A sealant gun's cartridge is clamped from the front by this part, by a gloved hand and without tools.

Datum: front end of the barrel, forward positive.
- Barrel: 55 mm outside, external thread 26 mm long, 3 mm pitch, root 53.6 mm, groove 1.2 mm wide at the root, flanks 30°.
- The cartridge's front shoulder, up to 50.8 mm across, stands at +1.5 to +7.5 mm. Pressing it back by 0.5 to 1 mm beds it on its seal.
- At least three full turns must hold at the longest cartridge.
- The nozzle, up to 28 mm across at its foot, passes through.
- Load: 1.24 kN from the cartridge plus 0.6 kN of clamping.
- Nothing wider than 70 mm; the gun is used in corners.
- Dust, wet and sealant smears. 5,000 a year.

A shallow cup with a hole in its floor drops straight out of a die, so this is an A380 die casting, threaded in one chucking and coated.

Its length of 22 mm comes from the longest cartridge. The floor takes 3 mm, which leaves 19 mm of depth. With the cap 7.5 mm out, 11.5 mm still overlaps the barrel, or just over three turns clear of the chamfers. Those three turns bear on about 280 mm², so 1.84 kN presses with 6.5 MPa.

The hole is 32 mm at the front and widens inward by 15° a side, which frees the core. It clears the nozzle's foot by 2 mm all round and leaves a broad ring for the shoulder.

A 5 mm relief gives the threading tool its run-out. The wall there is 1.8 mm, and straight pull gives about 6 MPa; bending from the floor adds to that and needs a pressure test. The smooth outside, 60 mm across, needs a wet-glove test.

The part in CadQuery (millimetres):

```python
"""End cap. z = 0 is its front face and +z points back along the barrel, whose front end is at z = 3 with the cap screwed home."""

from math import radians, tan
import cadquery as cq

PANEL_DRAFT = 15
LEAD, THREAD_L, THREAD_TIP, THREAD_FLANK = 3, 26, 1.2, 30
THREAD_ROOT_D = 53.6
NUT_MINOR_D, NUT_MAJOR_D, NUT_RELIEF_D, NUT_RELIEF_L = 53.9, 55.5, 55.8, 5
CUP_D, CUP_DRAFT, CUP_BACK_R, CUP_MOUTH_R = 60, 1, 2.5, 1.8
CAP_L = 22
CAP_BEVEL = 0.5
CUP_FLAT_D = 46
CAP_FLOOR, CAP_HOLE = 3, 32
CHAMFER = 0.8
THREAD_PLAY = 2 * THREAD_TIP + (NUT_MAJOR_D - THREAD_ROOT_D) * tan(radians(THREAD_FLANK)) - LEAD
NUT_GROOVE_AT = (THREAD_L - LEAD / 2) % LEAD - THREAD_PLAY / 2  # from the barrel's end, with the loaded flanks bearing


def turned(points):
    """A solid of revolution through (radius, height) points, about the z axis."""
    return cq.Workplane("XZ").polyline(points).close().revolve(360, (0, 0), (0, 1))


def thread_groove(bottom_d, crest_d, start, end):
    """The groove of the coarse right-hand thread, turn by turn: it passes +x at z = start, and runs to end or beyond."""
    bottom, mouth = bottom_d / 2, crest_d / 2 + (0.2 if crest_d > bottom_d else -0.2)
    tip = THREAD_TIP / 2
    wide = tip + abs(mouth - bottom) * tan(radians(THREAD_FLANK))
    path = cq.Wire.makeHelix(LEAD, LEAD, bottom)
    turn = (
        cq.Workplane("XZ")
        .polyline([(bottom, -tip), (mouth, -wide), (mouth, wide), (bottom, tip)])
        .close()
        .sweep(path, isFrenet=True)
    )
    return [turn.translate((0, 0, start + k * LEAD)) for k in range(-int((start - end) // LEAD))]


def cup_outside(length, bevel):
    """The outside of the cap's cup, open toward +z."""
    r, slope = CUP_D / 2, tan(radians(CUP_DRAFT))
    return (
        turned([(0, 0), (CUP_FLAT_D / 2, 0), (r - (length - bevel) * slope, bevel), (r, length), (0, length)])
        .edges("%CIRCLE").edges(">>Z[1]").fillet(CUP_BACK_R)
        .faces(">Z").edges().fillet(CUP_MOUTH_R)
    )


def threaded_cup(length, bevel, barrel_end):
    relief, minor, neck = NUT_RELIEF_D / 2, NUT_MINOR_D / 2, barrel_end + NUT_RELIEF_L
    bore = turned([(0, barrel_end), (relief, barrel_end), (relief, neck), (minor, neck),
                   (minor, length - CHAMFER), (minor + CHAMFER, length), (0, length)])
    cup = cup_outside(length, bevel).cut(bore.rotate((0, 0, 0), (0, 0, 1), 90))
    start = neck - LEAD / 2
    for turn in thread_groove(NUT_MAJOR_D, NUT_MINOR_D, start - (start - barrel_end - NUT_GROOVE_AT) % LEAD, length + LEAD / 2):
        cup = cup.cut(turn)
    return cup


def nozzle_hole():
    """A hole that widens toward +z."""
    r = CAP_HOLE / 2
    return turned([(0, 0), (r, 0), (r + CAP_FLOOR * tan(radians(PANEL_DRAFT)), CAP_FLOOR), (0, CAP_FLOOR)])


result = threaded_cup(CAP_L, CAP_BEVEL, CAP_FLOOR).cut(nozzle_hole())
```
